This is the base of a disposable culture set: 24 wells, four rows of six, each with 1.6 cm² or more of flat, clear floor kept off the bench. Heights are from the bench; plan sizes are centred on the footprint, 127.76 × 85.48 ±0.25 mm.

- Inserts, in any well: an 18.4 mm flange with its underside at 19.4, a 16.1 mm centring step 0.8 deep below it, and a membrane 16.0 below the flange, to hang 1 to 1.5 mm above the well's floor.
- Lid: edge at 12.9, pads landing at 20.2, where its ribs leave 124.3 × 82.1 mm. Its rear left corner is cut 6.5 mm. A baffle between 119.7 × 77.5 and 121.2 × 79.0 mm hangs to 19.7.
- Below: another lid's rim, 124.2 × 82.0 × 0.8 mm, enters.
- Gripper: 26 N on the lowest 10 mm of the long sides, near the middle.

We need 200,000 a year.

The flanges and the baffle fix the pitch. At 19.3 mm, neighbouring flanges clear by 0.9 mm and the outer rows still clear the baffle.

Clear polystyrene, injection moulded, suits single use at this volume. Each well is 16.6 mm at the mouth and 15.7 at the floor, 17.2 deep, which hangs the membrane 1.2 mm up and gives draft. The floors' undersides sit 1.2 mm above the bench.

The upper wall ends at 123.9 × 81.7 mm, leaving the lid 0.2 mm a side, and its rear left corner is cut 6.3 mm. The deck is sunk to 18.4, so the baffle can dip behind the wall.

The underside is hollow, with walls near 1 mm, webs between wells and ten ribs to the outer wall. The skirt is 1.4 mm thick for the gripper and clears the rim below by over 0.3 mm a side. Thirty shallow seats on the deck take the ejectors, because the plate shrinks tightly onto 24 well pins.

CAD program (CadQuery, mm):

```python
"""Plate."""

from math import radians, sqrt, tan
import cadquery as cq

WALL, BLEND = 1.1, 0.3
DRAFT = 1
RIB_DRAFT = 0.5
FOOT_L, FOOT_W, FOOT_R = 127.76, 85.48, 2.5  # ANSI/SLAS 1 (SBS) footprint
SKIRT_T = 1.4
LEDGE_Z, DECK_Z, PLATE_H = 12, 18.4, 20.2
BODY_L, BODY_W, BODY_R, INSIDE_R = 124.2, 82, 1.2, 0.5  # the upper wall at the ledge, which an SBS lid goes over
KEY = 6.3  # the cut corner at well A1
COLUMNS, ROWS, PITCH = 6, 4, 19.3  # the grid is centred on the footprint
MOUTH_D, FLOOR_D, WELL_DEPTH = 16.6, 15.7, 17.2  # floor 1.9 cm2
RIM_Z, RIM_D = 19.4, 18.2
WELL_WALL, FLOOR_T = 0.9, 1
RIB_T, RIB_Z, RIB_GAP = 0.9, 2.5, 5  # free ribs end RIB_GAP short of the line of wells
GRIPS, GRIP_PITCH, GRIP_W, GRIP_DEPTH = 90, 1.15, 0.8, 0.25
MARK_D, MARK_DEPTH, MARK_X, MARK_Y = 3, 0.1, 57.5, 36.5  # ejector seats on the deck's border
FIELD_MARK_D = 6.5  # a wide seat between every four wells
GATE_D, GATE_H, GATE_DIP = 3, 1, 0.9  # the sprue's root under the middle of the deck, and the cutter's dimple in it
FLOOR_Z = RIM_Z - WELL_DEPTH
UNDER_Z = FLOOR_Z - FLOOR_T
SOFFIT_Z = DECK_Z - WALL


def lean(height, angle=DRAFT):
    return height * tan(radians(angle))


def well(column, row):
    """The centre of a well; A1 is (0, 0), at the rear left."""
    return (column - (COLUMNS - 1) / 2) * PITCH, ((ROWS - 1) / 2 - row) * PITCH


def keyed(grow, radius):
    """The outline of the upper wall with its cut corner, grown on every side."""
    x, y, cut = BODY_L / 2 + grow, BODY_W / 2 + grow, KEY + grow * (2 - sqrt(2))
    points = [(x, y), (cut - x, y), (-x, y - cut), (-x, -y), (x, -y), (x, y)]
    return cq.Sketch().polygon(points).vertices().fillet(radius)


def rounded(length, width, radius):
    """A rectangle with round corners."""
    return cq.Sketch().rect(length, width).vertices().fillet(radius)


def level(z):
    return cq.Workplane("XY", origin=(0, 0, z))


def cones(z, bottom_r, top_r, height):
    """A cone at every well, standing on z."""
    cone = cq.Solid.makeCone(bottom_r, top_r, height)
    return level(z).rarray(PITCH, PITCH, COLUMNS, ROWS).eachpoint(lambda loc: cone.moved(loc), True)


last_x, first_y = well(COLUMNS - 1, 0)

# skirt, upper wall and sunk deck
plate = (
    level(0)
    .placeSketch(rounded(FOOT_L, FOOT_W, FOOT_R))
    .extrude(LEDGE_Z, taper=DRAFT)
    .union(level(LEDGE_Z).placeSketch(keyed(0, BODY_R)).extrude(PLATE_H - LEDGE_Z, taper=DRAFT))
    .cut(level(PLATE_H).placeSketch(keyed(-WALL, INSIDE_R)).extrude(DECK_Z - PLATE_H, taper=DRAFT))
)

# the hollow underside leaves the wells, their webs and ten ribs standing
rib_h = RIB_Z - SOFFIT_Z
ribs_x = (
    level(SOFFIT_Z)
    .rarray(PITCH, PITCH, 1, ROWS)
    .rect(2 * last_x, RIB_T)
    .extrude(rib_h, taper=RIB_DRAFT)
    .rarray(FOOT_L, 2 * PITCH, 2, 2)
    .rect(FOOT_L - 2 * (last_x + RIB_GAP), RIB_T)
    .extrude(rib_h, taper=RIB_DRAFT)
)
ribs_y = (
    level(SOFFIT_Z)
    .rarray(PITCH, PITCH, COLUMNS, 1)
    .rect(RIB_T, 2 * first_y)
    .extrude(rib_h, taper=RIB_DRAFT)
    .rarray(3 * PITCH, PITCH, 2, 1)
    .rect(RIB_T, FOOT_W)
    .extrude(rib_h, taper=RIB_DRAFT)
    .rarray(PITCH, FOOT_W, 1, 2)
    .rect(RIB_T, FOOT_W - 2 * (first_y + RIB_GAP))
    .extrude(rib_h, taper=RIB_DRAFT)
)
hollow = (
    level(0)
    .placeSketch(rounded(FOOT_L - 2 * SKIRT_T, FOOT_W - 2 * SKIRT_T, FOOT_R - SKIRT_T))
    .extrude(LEDGE_Z - WALL, taper=DRAFT)
    .union(level(LEDGE_Z - WALL).placeSketch(keyed(-WALL, INSIDE_R)).extrude(DECK_Z - LEDGE_Z, taper=DRAFT))
    .cut(cones(UNDER_Z, FLOOR_D / 2 + WELL_WALL, MOUTH_D / 2 + WELL_WALL, SOFFIT_Z - UNDER_Z))
    .cut(ribs_x)
    .cut(ribs_y)
)
plate = plate.cut(hollow)

# raised rims and bores
plate = plate.union(cones(DECK_Z, MOUTH_D / 2 + WELL_WALL, RIM_D / 2, RIM_Z - DECK_Z))
plate = plate.cut(cones(FLOOR_Z, FLOOR_D / 2, MOUTH_D / 2, WELL_DEPTH))
plate = (
    plate.edges("%CIRCLE")
    .filter(lambda e: min(abs(e.Center().z - FLOOR_Z), abs(e.Center().z - RIM_Z)) < 0.01)
    .fillet(BLEND)
)
plate = plate.edges("%CIRCLE").filter(lambda e: abs(e.Center().z - UNDER_Z) < 0.01).fillet(WELL_WALL)

# grip ridges on the long sides, kept within the footprint
diamond = cq.Wire.makePolygon(
    [
        cq.Vector(GRIP_W / 2, 0, 0),
        cq.Vector(0, GRIP_DEPTH, 0),
        cq.Vector(-GRIP_W / 2, 0, 0),
        cq.Vector(0, -GRIP_DEPTH, 0),
    ],
    close=True,
)
for side in (1, -1):
    groove = cq.Solid.extrudeLinear(diamond, [], cq.Vector(0, -side * lean(PLATE_H), PLATE_H))
    plate = plate.cut(
        cq.Workplane("XY", origin=(0, side * FOOT_W / 2, 0))
        .rarray(GRIP_PITCH, 1, GRIPS, 1)
        .eachpoint(lambda loc: groove.moved(loc), True)
    )

# ejector seats
seats = (
    level(DECK_Z)
    .rarray(2 * MARK_X, 2 * PITCH, 2, 2)
    .circle(MARK_D / 2)
    .extrude(-MARK_DEPTH)
    .pushPoints([(MARK_X, -MARK_Y)])
    .circle(MARK_D / 2)
    .extrude(-MARK_DEPTH)
    .rarray(PITCH, 2 * MARK_Y, COLUMNS - 1, 2)
    .circle(MARK_D / 2)
    .extrude(-MARK_DEPTH)
    .rarray(PITCH, PITCH, COLUMNS - 1, ROWS - 1)
    .circle(FIELD_MARK_D / 2)
    .extrude(-MARK_DEPTH)
)
plate = plate.cut(seats)

# the root of the sprue
gate = (
    cq.Workplane("XZ", origin=(0, 0, SOFFIT_Z))
    .polyline([(0, 0), (0, GATE_DIP - GATE_H), (GATE_D / 2 - lean(GATE_H), -GATE_H), (GATE_D / 2, 0)])
    .close()
    .revolve(360, (0, 0, 0), (0, 1, 0))
)

result = plate.union(gate)
```
